A robot's forearm needs a place for the machine's mark, where people on the floor can read it.

- The forearm has a flat raised pad for it, about 37 mm along the arm and 67 mm high.
- Two M5 threads lie 30 mm apart, one above the other, 3 mm off the pad's middle line toward the wrist.
- Both threads go through into the sealed forearm, so both must be closed by the screws that hold the mark.
- No load beyond knocks. Weld spatter and wiping.
- Make 400 a year.

This is a flat label with two screws, so it is laser-cut from 1.5 mm 5052 sheet and painted. The pad backs it all over, and the sheet needs no more thickness to stay flat.

At 36 × 66 mm it leaves a rim of about 0.5 mm of the pad all round, so no edge stands out to catch a sleeve or a cable. The 3 mm corner radius follows the pad.

The two 5.5 mm holes are 30 mm apart and 3 mm off the middle, as the threads are. The M5 screws hold the plate and, set in threadlocker, seal the threads, which keeps the forearm closed.

CAD program (FreeCAD, mm):

```python
"""Mark plate."""

import FreeCAD as App
import Part
from FreeCAD import Vector

CLEAR = {3: 3.4, 4: 4.5, 5: 5.5, 6: 6.6, 8: 9, 10: 11, 14: 15.5}


def grid(us, vs):
    return [(u, v) for u in us for v in vs]


def both(size):
    return -size, size


def oblong(w, h, thickness, r):
    """A plate centred on the origin, its upright corners rounded."""
    plate = Part.makeBox(w, h, thickness, Vector(-w / 2, -h / 2, 0))
    upright = [e for e in plate.Edges if e.BoundBox.ZLength > thickness / 2]
    return plate.makeFillet(r, upright)


def rounds(at, d, start, stop):
    return [Part.makeCylinder(d / 2, stop - start, Vector(u, v, start)) for u, v in at]


MARK_SCREWS = grid([-3], both(15))
MARK_THICK = 1.5

piece = oblong(36, 66, MARK_THICK, 3)
piece = piece.cut(rounds(MARK_SCREWS, CLEAR[5], -1, MARK_THICK + 1))

result = piece
Part.show(result)
```
